This shaft joins a drone motor's rotating bell to its two bearings; we need 1,600 a year. Heights are from the underside of the lower bearing. The bearings are 12 x 24 x 6 mm, at 0 to 6 and 21 to 27 mm, with a loose spacer between their inner rings. The bell has a 12 mm bore from 27 to 34 mm, with a 0.3 mm chamfer at its upper end. On top of it lies the propeller hub, 8.5 mm thick, with a 14 mm bore to be centred.

The propeller pulls the bell up with as much as 150 N. Magnets in the bell drive it directly, so the shaft passes no torque. Below the lower bearing there are 6 mm of room. Fitting the shaft must not force the bearings' balls, and the motor must come apart again. Spray and rain get in.

Fitting without force on the balls decides the shape. The shaft is 11.99 mm where the bearings sit, so it slides in. Only the top is 12.04 mm, for a press fit in the bell, and that is done on the bench before the bearings are near.

An M5 thread in the lower end takes a screw and washer, which clamp both inner rings and their spacer against the bell. The shaft stops 0.3 mm above the lower bearing's underside, so the washer bears on the ring and not on the shaft. The thread is 10 mm deep. The screw alone keeps bell and propeller on the motor, so it takes thread locker, of medium strength so that it still comes undone.

A head 13.96 mm across and 2 mm high sits on the bell. The bell lifts against it, so the thrust doesn't hang on the press fit. 150 N on about 28 mm² of ledge is 5 MPa. The same head centres the propeller hub.

Stainless 303 turns freely and stands the wet. All seats and the thread are cut in one chucking, so they run true.

The model, in build123d:

```python
"""Motor shaft. z runs up, and the lower bearing's underside is at z = 29."""

import math
from build123d import *

PITCH = {3: 0.5, 4: 0.7, 5: 0.8, 6: 1, 8: 1.25, 12: 1.75}
BEARING_BORE = 12
BEARING_W = 6
BEARING_ZS = (29, 50)
BEARING_JOURNAL = BEARING_BORE - 0.01
COLUMN_TOP = BEARING_ZS[1] + BEARING_W
BELL_TOP = 63
SHAFT_HEAD_D = 14
SHAFT_HEAD_T = 2
SHAFT_FOOT = BEARING_ZS[0] + 0.3
SHAFT_TAP = 10
DOWN = (Align.CENTER, Align.CENTER, Align.MAX)


def facing(origin, way, x_dir=None):
    """A place whose z points along way."""
    return Plane(origin, x_dir=x_dir, z_dir=way).location


def outline(corners):
    """A face through (x, y) or (x, y, radius) corners."""
    face = Face(Wire.make_polygon([c[:2] for c in corners]))
    for c in corners:
        if len(c) > 2:
            face = face.fillet_2d(c[2], [min(face.vertices(), key=lambda v: math.dist((v.X, v.Y), c[:2]))])
    return face if face.normal_at().Z > 0 else -face


def half_section(corners):
    """(radius, z) corners as a face to revolve about Z."""
    return Plane.XZ * outline(corners)


def drilled(d, depth):
    """A hole that runs down from each place."""
    Cylinder(d / 2, depth, align=DOWN, mode=Mode.SUBTRACT)


def tapped(d, depth):
    """A blind coarse thread that runs down from each place, drilled three pitches deeper."""
    drilled(d, depth)
    drilled(core_d(d), depth + 3 * PITCH[d])


def core_d(d):
    return round(d - PITCH[d] + 0.01, 1)


def shaft_profile():
    """The head carries the thrust and centres the blade hub; under it the shaft is 0.04 tight in the bell."""
    r, tight, head, top = BEARING_JOURNAL / 2, BEARING_BORE / 2 + 0.02, SHAFT_HEAD_D / 2 - 0.02, BELL_TOP + SHAFT_HEAD_T
    return [(r - 0.5, SHAFT_FOOT), (r, SHAFT_FOOT + 0.5), (r, COLUMN_TOP), (tight, COLUMN_TOP + 0.5), (tight, BELL_TOP), (head, BELL_TOP), (head, top - 0.4), (head - 0.4, top)]


with BuildPart() as shaft:
    revolve(half_section([(0, SHAFT_FOOT), *shaft_profile(), (0, BELL_TOP + SHAFT_HEAD_T)]), Axis.Z)
    with Locations(facing((0, 0, SHAFT_FOOT), (0, 0, -1))):
        tapped(5, SHAFT_TAP)

result = shaft.part
```
